Two rear wheels push a 25 kg robotic mower up grass banks of 35° and more. Design the tyre.
- The wheel's axis stands 103 mm above the ground.
- Rim seat: 70 mm wide, 172 mm across at the outer end and 173.5 mm at the inner.
- Eight ribs run across the seat, 4 mm wide and up to radius 88.5 mm at the inner end, with 0.6° of taper, at 30° and every 45°.
- A flange of radius 90.5 mm closes the inner end, a cap of radius 88 mm the outer.
- The tyre goes on by hand from the outer side and must stay put without adhesive.
- Each wheel pulls about 60 N on the bank, with torque peaks of 11 N m.
- Sun, frost, wet soil, paving.
- 100,000 a year.

Grip on a grassy bank comes from teeth that enter the turf, and sun and frost rule the choice of rubber. EPDM stands both, and compression moulding suits a thick ring.

The body has an outer radius of 93.5 mm, which leaves 9.3 mm of rubber near the outer end and at least 5 mm over the rim's ribs, except at the bevelled edges, which take up to 0.5 mm from both. From it 84 spikes rise 9.5 mm to a radius of 103 mm. They stand in 24 rows of four and three by turns, so that each row bites mostly beside the tracks of the last. The widest strip that no tip reaches is 10 mm. Each spike tapers to 4 × 6 mm at its tip, which lets it enter soil and leave the mould. The tread is formed by six segments that draw outward, parted midway between rows. The outer rows of each segment then stand 22.5° off its draw, and the spikes' flanks lean 22.7°, which just frees them.

The free bore is 168.4 mm at the outer end, 2 % under the rim, so the tyre grips by its own stretch. This also carries the spikes' tips out to about 104.7 mm, so on paving the axis stands up to 1.7 mm higher than the brief's 103 mm. Slots fit over the eight ribs. At 11 N m each rib pushes with only about 16 N.

The model, in CadQuery:

```python
"""Tyre, about z: its inner end lies at z = 189, its outer end at z = 259. Its bore is drawn free, 2 % under the rim that it is stretched over."""

import math
import cadquery as cq

REAR_R = 103
TYRE_Z, TYRE_R, RIM_R, TYRE_BORE_R, TYRE_KEYS = (189, 259), 93.5, 86, 84.2, 8
SPIKE_ROWS, SPIKES = 24, ((195.5, 215, 234, 252.5), (199, 221, 244))
BORE_DRAFT, GROW = 0.6, 0.02


def lean(height, draft):
    return abs(height) * math.tan(math.radians(draft))


low, high = TYRE_Z

# The ring, with its drafted bore
tyre = (
    cq.Workplane("XZ")
    .polyline([
        (TYRE_BORE_R + lean(high + GROW - low, BORE_DRAFT), low),
        (TYRE_R - 0.5, low),
        (TYRE_R, low + 2),
        (TYRE_R, high - 2),
        (TYRE_R - 0.5, high),
        (TYRE_BORE_R + lean(GROW, BORE_DRAFT), high),
    ])
    .close()
    .revolve(360, (0, 0, 0), (0, 1, 0))
)

# A spike tapers both across and along the tyre
spike = (
    cq.Workplane("XY")
    .polyline([(TYRE_R - 2, -6.8), (REAR_R, -2), (REAR_R, 2), (TYRE_R - 2, 6.8)])
    .close()
    .extrude(10, both=True)
    .intersect(
        cq.Workplane("XZ")
        .polyline([(TYRE_R - 2, -6), (REAR_R, -3), (REAR_R, 3), (TYRE_R - 2, 6)])
        .close()
        .extrude(10, both=True)
    )
)
spikes = [
    spike.translate((0, 0, z)).rotate((0, 0, 0), (0, 0, 1), 360 / SPIKE_ROWS * row).val()
    for row in range(SPIKE_ROWS)
    for z in SPIKES[row % 2]
]
tyre = tyre.union(cq.Workplane("XY").newObject(spikes))

# Grooves for the ribs of the rim that drive the tyre
key_start, key_end = TYRE_BORE_R - 2, RIM_R + 2.5 + GROW
keys = (
    cq.Workplane("XY", origin=(0, 0, low - GROW))
    .polarArray((key_start + key_end) / 2, 180 / TYRE_KEYS + 7.5, 360, TYRE_KEYS)
    .rect(key_end - key_start, 4 + 2 * GROW)
    .extrude(high - low + 2 * GROW, taper=BORE_DRAFT)
)

result = tyre.cut(keys)
```
